A vacuum pump discharges through three spring reeds in an oil-filled trough. One piece has to clamp them, limit their lift and turn the oil spray aside.

- Datum: first outlet. x runs along the trough, y towards the reed screws.
- Outlets, 6 mm across, at x 0, 51 and 75. Reeds are 12 mm wide and 0.2 mm thick, with tips at y −6.
- M4 screws at y 28, same x.
- Reeds need 19 mm of free length from the outlet. Lift there: 1.5 to 3 mm.
- Trough: x −8 to 90, y −9 to 34, 5 mm deep, open above. Corners at the x 90 end have 8 mm radius.
- Hot oil, 70 °C; reeds strike up to 50 times a second.
- 3,000 a year.

Sheet steel does all three jobs with one bend. I laser cut it from 1.5 mm DC01, since oil protects it from rust, and tumble the edges that face the reeds.

The flat foot is 14.5 mm wide and begins at y 19, so its edge sets the reeds' free length. Three 4.5 mm holes take the reed screws, and no other fixing is needed.

From there a roof rises at 8°. Over the outlets it stands about 2.6 mm above the closed reeds, inside the allowed lift. The roof is 25 mm long and just covers the reed tips, so spray strikes it and falls back into the trough.

The cover is 89 mm long, reaching 7 mm past the outer reeds' centres. It ends where the trough's corner radius begins, so its own corners can stay square.

CAD program (CadQuery, mm):

```python
"""Valve cover. Clamps the reeds, limits their lift and turns the oil spray aside

The brief's datum, the first outlet, lies at x = -138, y = -19 here; z = 0 is the foot's underside, on the closed reeds.
"""

import math

import cadquery as cq

CLEAR = {4: 4.5, 5: 5.5, 6: 6.6, 8: 9}
FIRST_L = 80
SECOND_L = 20
PLATE_T = 21
MIDDLE_T = 25
REED_SCREW_Y = 18
FIRST_REEDS = (-26, -2)
SECOND_REEDS = (-2,)
FIRST_X = -PLATE_T - FIRST_L / 2
MIDDLE_X = FIRST_X - FIRST_L / 2 - MIDDLE_T / 2
SECOND_X = MIDDLE_X - MIDDLE_T / 2 - SECOND_L / 2
REEDS_X = [FIRST_X + s for s in FIRST_REEDS] + [SECOND_X + s for s in SECOND_REEDS]
SHEET_T, COVER_ANGLE, COVER_BEND_Y, COVER_FOOT, COVER_ROOF, COVER_END = 1.5, 8, 9, 14.5, 25, 7


def bent(foot, angle, leg, start, end):
    """Sheet from start to end along x: a foot on +y, and a leg that rises from y = 0."""
    s, c = math.sin(math.radians(angle)), math.cos(math.radians(angle))
    radius = 2 * SHEET_T
    return (
        cq.Workplane("YZ", origin=(start, 0, 0))
        .moveTo(foot, 0)
        .lineTo(0, 0)
        .tangentArcPoint((-radius * s, radius * (1 - c)), relative=False)
        .line(-leg * c, leg * s)
        .line(SHEET_T * s, SHEET_T * c)
        .line(leg * c, -leg * s)
        .tangentArcPoint((0, SHEET_T), relative=False)
        .lineTo(foot, SHEET_T)
        .close()
        .extrude(end - start)
    )


cover = bent(COVER_FOOT, COVER_ANGLE, COVER_ROOF, min(REEDS_X) - COVER_END, max(REEDS_X) + COVER_END)
screws = (
    cq.Workplane("XY")
    .pushPoints([(x, REED_SCREW_Y - COVER_BEND_Y) for x in REEDS_X])
    .circle(CLEAR[4] / 2)
    .extrude(SHEET_T)
)

result = cover.cut(screws)
```
